- Closes the service opening under a spraying drone's electronics bay. A technician removes it to reach the plugs inside.
- Datum: centre of the opening, which is 140 x 128 mm with 30 mm corner radii, in a flat plate.
- The plate has eight M3 threads at (±75, ±27) and (±30, ±69).
- A soft seal lies between plate and hatch. Spacers 5 mm across hold the gap at 2 mm.
- The battery plug, 34 x 15 mm, passes through the centre and is pulled by hand at every battery change.
- A round connector 19 mm across stands beside the opening at (26, 86).
- Hosed from below, with pesticide in the water.
- 500 a year.

The hatch only has to press a seal evenly and let one plug through. A flat 2 mm sheet of 6061-T6, cut by laser, tumbled and anodised, is enough at about 117 g.

It overlaps the opening by 10 mm all round, which makes it 160 x 148 mm with 40 mm corners. More overlap is not free: the connector's edge is 76.5 mm from the centre and the hatch already reaches 74 mm.

The eight 3.4 mm holes follow the threads. No two neighbours are more than 62 mm apart, which limits how far the sheet can bow between them.

The plug's hole is 37 x 18 mm, 1.5 mm clear on each side. The metal never rubs the plug, and the soft seal behind can close on it.

The part in build123d (millimetres):

```python
"""Hatch."""

import math
from build123d import *

HATCH_WINDOW = (140, 128, 30)
HATCH_LAP = 10
HATCH_SCREWS = [(sx * x, sy * y) for x, y in ((75, 27), (30, 69)) for sx in (1, -1) for sy in (1, -1)]
THIN_PLATE_T = 2
MAIN = (34, 15, 18, 30)  # QS8, with 8 mm bullets; its moulding is a plain keyed block
CLEAR = {3: 3.4, 4: 4.5, 5: 5.5}


def cutter(hole):
    """The room of one hole, with its point, thread and countersink."""
    r, depth = hole.get("ream", hole["d"]) / 2, hole["depth"]
    mouth = [(r, -1)]
    if "tap" in hole:
        mouth = [(hole["tap"] / 2, -1), (hole["tap"] / 2, hole["tap_depth"]), (r, hole["tap_depth"])]
    if "countersink" in hole:
        mouth = [(hole["countersink"] / 2 + 1, -1), (r, hole["countersink"] / 2 - r)]
    return Plane(hole["at"], z_dir=hole["along"]) * turned([(0, -1), *mouth, (r, depth), (0, depth + r / math.tan(math.radians(59)))])


def drill(holes):
    """Cuts the holes into the part in hand."""
    if holes:
        add([cutter(hole) for hole in holes], mode=Mode.SUBTRACT)


def turned(points, axis=Axis.Z):
    """A body of revolution through (radius, station) points, about Z or X."""
    with BuildPart() as body:
        with BuildSketch(Plane.XZ):
            Polygon(*(points if axis == Axis.Z else [(s, r) for r, s in points]), align=None)
        revolve(axis=axis)
    return body.part


HATCH = (HATCH_WINDOW[0] + 2 * HATCH_LAP, HATCH_WINDOW[1] + 2 * HATCH_LAP, HATCH_WINDOW[2] + HATCH_LAP)


def hatch_outline():
    with BuildSketch() as outline:
        RectangleRounded(*HATCH)
        RectangleRounded(MAIN[0] + 3, MAIN[1] + 3, 2, mode=Mode.SUBTRACT)
        with Locations(*HATCH_SCREWS):
            Circle(CLEAR[3] / 2, mode=Mode.SUBTRACT)
    return outline.sketch


outline = hatch_outline()
thickness = THIN_PLATE_T
holes = ()

with BuildPart() as plate:
    extrude(outline, amount=thickness)
    drill(holes)

result = plate.part
```
